This bracket hangs from a drone gimbal's yaw motor and carries its roll motor, with about 90 g of moving parts that see 6 g in a landing. From the point where the three axes cross (x sideways, y rearward, z up), the yaw motor's 19.5 mm face is at z = 35.5 with M2 threads at x = ±5.5, and the roll motor's 23 mm back is at y = 30 with M2 threads at x = ±7.5; fine leads run from one 3.8 mm hollow shaft to the other. The camera fills x = -11.5 to 24.5, y = -19.2 to 11 and z = ±12.5, pitches 90° down and 30° up and rolls 45°; lugs 25° wide at 12.2 to 15.5 mm radius, one in front of the yaw axis down to z = 38.5 and two beside the roll axis back to y = 27, must end yaw at 155° and roll at 50°; 200 a year.

An L joins the two motors: a round hub under the yaw motor, then an arm 12.5 mm wide that curves back and down to a 23 mm disc behind the roll motor. PA12 is light and can be printed with the lead groove and stops in one piece. It is built on its side, so the layers follow the L and bending does not pull them apart. At 6 g, 5.3 N acts some 28 mm from the upright, only 3 to 4 MPa.

The hub is 6.5 mm high. Its underside rises 8° toward the front, to clear the camera when it is rolled and tilted up.

The leads lie in a groove 3.6 mm wide on the inside. A lug behind the hub reaches z = 41.5, so it meets the yaw lug by 3 mm. A block above the roll motor reaches forward to y = 25 and meets the roll lugs by 2 mm. Screw heads are sunk, with 2 mm of nylon under each.

The model, in OpenSCAD:

```openscad
// Yaw arm. The origin is where the three axes cross.

$fn = 96;
eps = 0.01;

CLEAR_2 = 2.4;
GIMBAL_Z = 38.5;
HOUSING_Z = 82.5;
YAW_STOP_R = [12.2, 15.5];
YAW_STOP_ARC = 25;
YAW_STOP_H = 5.5;
NUB_AT = [32.7, 17.5];
NUB_D = 3.5;
NUB_H = 2.5;
SERVO_D = 23;
SERVO_BELL_D = 19.5;
SERVO_L = 8.5;
SERVO_BORE = 3.8;
STATOR_SCREW_R = 7.5;
ROTOR_SCREW_R = 5.5;
YAW_FACE = HOUSING_Z - SERVO_L - GIMBAL_Z;
YAW_ARM_W = 12.5;
YAW_HUB_H = 6.5;
YAW_HUB_D = 17.5;
YAW_ARM_T = 5.5;
GIMBAL_SEAT = 2;
GIMBAL_COUNTERBORE = 4.3;
CABLE_GROOVE = 3.6;
// the hub's underside rises toward its front, clear of the rolled and tilted camera
HUB_RELIEF = 8;
HUB_RELIEF_FROM = 9;
ROLL_STOP_L = 5;
ROLL_FACE = 21.5;

ROLL_BACK = ROLL_FACE + SERVO_L;
under = YAW_FACE - YAW_HUB_H;
back = ROLL_BACK + YAW_ARM_T;

function xy(c) = [c[0], c[1]];
function unit(v) = v / norm(v);
function short_way(a) = a > 180 ? a - 360 : a < -180 ? a + 360 : a;

// The arc of radius r that rounds corner p between its neighbours a and b.
function rounded(a, p, b, r) =
    let (
        u = unit(a - p),
        v = unit(b - p),
        half = acos(u * v) / 2,
        centre = p + unit(u + v) * r / sin(half),
        from = p + u * r / tan(half) - centre,
        to = p + v * r / tan(half) - centre,
        start = atan2(from[1], from[0]),
        sweep = short_way(atan2(to[1], to[0]) - start),
        steps = ceil($fn * abs(sweep) / 360)
    )
    [for (i = [0 : steps]) centre + r * [cos(start + sweep * i / steps), sin(start + sweep * i / steps)]];

// A closed outline through [x, y] or [x, y, corner radius].
module outline(corners) {
    n = len(corners);
    polygon([
        for (i = [0 : n - 1])
            let (c = corners[i])
            each len(c) > 2
                ? rounded(xy(corners[(i + n - 1) % n]), xy(c), xy(corners[(i + 1) % n]), c[2])
                : [c]
    ]);
}

// Extrudes an outline that is drawn in y and z, centred on x = 0.
module prism(width) {
    rotate([90, 0, 90])
        linear_extrude(width, center = true)
            children();
}

// A hole down from the current place.
module bore(d, depth) {
    translate([0, 0, -depth])
        cylinder(d = d, h = depth + eps);
}

module yaw_stop(angle) {
    inner = YAW_STOP_R[0];
    outer = YAW_STOP_R[1];
    polygon([
        for (p = [[inner, -1], [outer, -1], [outer, 1], [inner, 1]])
            let (a = angle + p[1] * YAW_STOP_ARC / 2)
            p[0] * [cos(a), sin(a)]
    ]);
}

// Two counterbored screw holes through a plate whose outer face is the current place.
module motor_holes(radius, thickness) {
    for (x = [radius, -radius])
        translate([x, 0, 0]) {
            bore(CLEAR_2, thickness + eps);
            bore(GIMBAL_COUNTERBORE, thickness - GIMBAL_SEAT);
        }
}

difference() {
    union() {
        translate([0, 0, under])
            cylinder(r1 = YAW_HUB_D / 2, r2 = SERVO_BELL_D / 2, h = YAW_HUB_H);
        prism(YAW_ARM_W)
            outline([
                [0, under], [11, under, 6], [ROLL_BACK, 19, 6], [ROLL_BACK, 0],
                [back, 0], [back, 22, 9], [13, YAW_FACE, 9], [0, YAW_FACE]
            ]);
        translate([0, ROLL_BACK, 0])
            rotate([-90, 0, 0])
                cylinder(d = SERVO_D, h = YAW_ARM_T);
        translate([-YAW_ARM_W / 2, ROLL_BACK - ROLL_STOP_L, YAW_STOP_R[0]])
            cube([YAW_ARM_W, ROLL_STOP_L + eps, YAW_STOP_R[1] - YAW_STOP_R[0]]);
        translate([0, 0, YAW_FACE - 2])
            linear_extrude(YAW_STOP_H + 2.5)
                yaw_stop(90);
        translate([YAW_ARM_W / 2 - eps, NUB_AT[0], NUB_AT[1]])
            rotate([0, 90, 0])
                cylinder(d = NUB_D, h = NUB_H + eps);
    }

    translate([0, HUB_RELIEF_FROM, under])
        rotate([-HUB_RELIEF, 0, 0])
            translate([-SERVO_D / 2, -SERVO_D, -YAW_HUB_H])
                cube([SERVO_D, SERVO_D, YAW_HUB_H]);

    // the cables lie in a groove on the inside
    prism(CABLE_GROOVE)
        outline([
            [-2, under - 1], [-2, under + 4], [12.5, under + 4, 8], [ROLL_BACK + 3.8, 21, 8],
            [ROLL_BACK + 3.8, -SERVO_D], [ROLL_BACK - 1, -SERVO_D], [ROLL_BACK - 1, -2], [ROLL_BACK - 6, 15]
        ].x == undef ? [] : [
            [-2, under - 1], [-2, under + 4], [12.5, under + 4, 8], [ROLL_BACK + 3.8, 21, 8],
            [ROLL_BACK + 3.8, -2], [ROLL_BACK - 1, -2], [ROLL_BACK - 6, 15]
        ]);

    translate([0, 0, YAW_FACE])
        bore(SERVO_BORE + 0.8, YAW_HUB_H);
    translate([0, 0, under])
        rotate([180, 0, 0])
            motor_holes(ROTOR_SCREW_R, YAW_HUB_H);
    translate([0, back, 0])
        rotate([-90, 0, 0])
            motor_holes(STATOR_SCREW_R, YAW_ARM_T);
}
```
